- Job: the shoulders of a seated android; it carries neck, arms and loudspeaker.
- Datum: neck axis x = y = 0, top face z = 0, front is −y.
- Neck base on top: four M5 screws on an 80 mm circle, the first at 18°. A grommet for a 17 mm hole sits in the middle.
- Neck cover round the base: its foot, 118 mm across, is taped to the top face.
- Four wires in 3 mm liners at 36 mm radius, on the x and y axes.
- Four 1 mm wires at (±32, −27) and (±13.5, 0); their sheaths stand on the deck.
- Post below: 25 mm square, axis at y = 63.
- Arms: upright faces at x = ±137, M5 at y = −18 and 2, z = −21 and −41.
- Front face at y = −74: loudspeaker at z = −45, M3 on a 42 mm square, 28 mm magnet behind; panel by M4 at x = ±18, z = −81.
- Load: 160 N on the neck base and 156 N from each sheath.
- Indoors; two a year.

Every neighbour wants a flat face, and those faces lie in four planes. One sheet of S235, cut by laser and folded down at both ends and at the front, gives all of them and welds to the post.

The sheaths and the base bend the deck over the post's front face with 160 × 50.5 + 312 × 77.5 + 312 × 50.5 ≈ 48 N m. Averaged over the 94 mm width there, 4.76 mm plate sees 135 MPa. A 3 mm plate would see 340 MPa and yield. The stress gathers toward the narrow post, so the margin is worth having.

The same thickness takes through threads for all the screws, so no nuts are needed. The bends have a 6 mm inside radius. Holes are drilled after folding, which keeps the arms' patterns true to the neck.

Holes of 1.6 mm let the four sheathed wires through but stop their sheaths. The front flange has a 30 mm opening for the magnet.

The model, in build123d:

```python
"""Neck deck. Here z = 0 is the floor's underside, so the brief's top face lies at z = 4.76. The heights among the sizes below are taken from the ground."""

from math import copysign, cos, hypot, radians, sin, sqrt
from build123d import *

SOCKET_MOUNT = (16, 1.5, 9)
PLATE_T = 4.76
POST = 25
POST_Y = 63
POST_BACK = POST_Y + POST / 2
PANEL_SCREWS = [(-18, 1052), (18, 1052)]
PANEL_LAP = (1030, 1060)
DECK_Z = 1133
DECK_R = 61
DECK_BEND_R = 6
SHOULDER_X, SHOULDER_Y, SHOULDER_W, SHOULDER_ZS = 137, -8, 50, (1092, 1112)
SHOULDER_SCREWS = [(SHOULDER_Y + y, z) for z in SHOULDER_ZS for y in (-10, 10)]
SPEAKER_Y = -74
SPEAKER_Z = 1088
SPEAKER_HOLES = 42
SPEAKER_MAGNET = 28
BASE_PCD = 80
BASE_TURN = 18
WIRE_R = 36
STOP_HOLE = 1.6
GUIDE_HOLE = 3.2
NECK_WIRES = [(0, -WIRE_R), (0, WIRE_R), (WIRE_R, 0), (-WIRE_R, 0)]
YAW_WIRES, PITCH_STOP_X = [(-32, -27), (32, -27)], 13.5
PITCH_WIRES = [(PITCH_STOP_X, 0), (-PITCH_STOP_X, 0)]
DECK_WAY = 17
PITCH = {1.6: 0.35, 2: 0.4, 2.5: 0.45, 3: 0.5, 4: 0.7, 5: 0.8, 8: 1.25, SOCKET_MOUNT[0]: SOCKET_MOUNT[1]}


def facing(at, way):
    """A place whose z points that way."""
    return Plane(at, z_dir=way).location


def polar(r, count, start=0):
    return [(r * cos(radians(start + 360 * k / count)), r * sin(radians(start + 360 * k / count))) for k in range(count)]


def outline(corners):
    """A face through corners (x, y) or (x, y, radius)."""
    with BuildSketch(mode=Mode.PRIVATE) as sketch:
        Polygon(*[c[:2] for c in corners], align=None)
        for r in sorted({c[2] for c in corners if len(c) > 2}):
            fillet([v for v in sketch.vertices() if any(len(c) > 2 and c[2] == r and hypot(v.X - c[0], v.Y - c[1]) < 1e-6 for c in corners)], r)
    face = sketch.sketch.face()
    return face if face.normal_at().Z > 0 else -face


def both_sides(half):
    """The corners of the side x > 0, then their mirror images."""
    return half + [(-c[0], *c[1:]) for c in half[::-1] if c[0]]


def turned(profile):
    """A solid of revolution about z from corners (r, z); a third number is the radius of the arc that ends there."""
    edges = []
    for a, b in zip(profile, profile[1:] + profile[:1]):
        p, q = Vector(a[0], 0, a[1]), Vector(b[0], 0, b[1])
        if len(b) > 2:
            sag = copysign(abs(b[2]) - sqrt(b[2] ** 2 - (q - p).length ** 2 / 4), b[2])
            edges.append(Edge.make_three_point_arc(p, (p + q) / 2 + Vector((q - p).Z, 0, -(q - p).X).normalized() * sag, q))
        else:
            edges.append(Edge.make_line(p, q))
    return Solid.revolve(Face(Wire(edges)), 360, Axis.Z)


def folded(floor, flanges, t, r):
    """Bent sheet, its floor on z = 0. A flange: where its bend begins, the turn from +y of the way it leaves, 1 up or -1 down, its leg from the end of the bend."""
    with BuildPart(mode=Mode.PRIVATE) as sheet:
        extrude(floor, t, (0, 0, 1))
        for at, turn, way, leg in flanges:
            root, place, axis_z = leg.bounding_box(), Pos(*at) * Rot(0, 0, turn), t + r if way > 0 else -r
            strip = Face(Wire.make_polygon([(root.min.X, 0, 0), (root.max.X, 0, 0), (root.max.X, 0, t), (root.min.X, 0, t)]))
            add(place * Solid.revolve(strip, 90, Axis((0, 0, axis_z), (way, 0, 0))))
            add(place * Solid.extrude(Plane((0, r, axis_z), (1, 0, 0), (0, -way, 0)) * leg, (0, t, 0)))
    return sheet.part


def drilled(holes):
    """The room of holes (mouth, way in, diameter, depth), or with a fifth number the depth of a thread of that diameter in a blind core hole."""
    rooms = []
    for at, way, d, depth, *thread in holes:
        core = d - PITCH[d] if thread and thread[0] < depth else d
        step = [(core / 2, thread[0]), (d / 2, thread[0])] if core < d else []
        rooms.append(facing(at, way) * turned([(0, 0), (0, depth), (core / 2, depth), *step, (d / 2, 0)]))
    return rooms


DOWN = (0, 0, -1)
DECK_HOLES = [*(((x, y, PLATE_T), DOWN, 5, PLATE_T, PLATE_T) for x, y in polar(BASE_PCD / 2, 4, BASE_TURN)),
              *(((x, y, PLATE_T), DOWN, GUIDE_HOLE, PLATE_T) for x, y in NECK_WIRES),
              *(((x, y, PLATE_T), DOWN, STOP_HOLE, PLATE_T) for x, y in YAW_WIRES + PITCH_WIRES),
              *(((x, SPEAKER_Y, z - DECK_Z + PLATE_T), (0, 1, 0), 4, PLATE_T, PLATE_T) for x, z in PANEL_SCREWS),
              *(((side * SHOULDER_X, y, z - DECK_Z + PLATE_T), (-side, 0, 0), 5, PLATE_T, PLATE_T) for side in (1, -1) for y, z in SHOULDER_SCREWS),
              *(((x, SPEAKER_Y, SPEAKER_Z + z - DECK_Z + PLATE_T), (0, 1, 0), 3, PLATE_T, PLATE_T) for x, z in polar(SPEAKER_HOLES / sqrt(2), 4, 45))]


def deck_blank():
    """It carries the neck; its ends fold down to the arms, and its front to the loudspeaker and the board's panel."""
    bend = DECK_BEND_R + PLATE_T
    end, front, low, y0, y1 = SHOULDER_X - bend, SPEAKER_Y + bend, DECK_Z - bend, SHOULDER_Y - SHOULDER_W / 2, SHOULDER_Y + SHOULDER_W / 2
    with BuildSketch(mode=Mode.PRIVATE) as floor:
        add(outline(both_sides([(28, front), (28, front + 4), (66, y0, 20), (end, y0), (end, y1), (DECK_R + 5, y1 + 6, 20), (46, 52, 20), (20, POST_BACK + 4, 6)])))
        Circle(DECK_WAY / 2, mode=Mode.SUBTRACT)
    leg = lambda w, length: outline([(-w / 2, 0), (w / 2, 0), (w / 2, length, 6), (-w / 2, length, 6)])
    with BuildSketch(mode=Mode.PRIVATE) as baffle:
        add(leg(56, low - PANEL_LAP[0]))
        with Locations((0, low - SPEAKER_Z)):
            Circle(SPEAKER_MAGNET / 2 + 1, mode=Mode.SUBTRACT)
    arm = leg(SHOULDER_W, low - SHOULDER_ZS[0] + 13)
    return floor.sketch.face(), [((end, SHOULDER_Y), -90, -1, arm), ((-end, SHOULDER_Y), 90, -1, arm), ((0, front), 180, -1, baffle.sketch.face())], PLATE_T, DECK_BEND_R


with BuildPart() as deck:
    add(folded(*deck_blank()))
    add(drilled(DECK_HOLES), mode=Mode.SUBTRACT)

result = deck.part
```
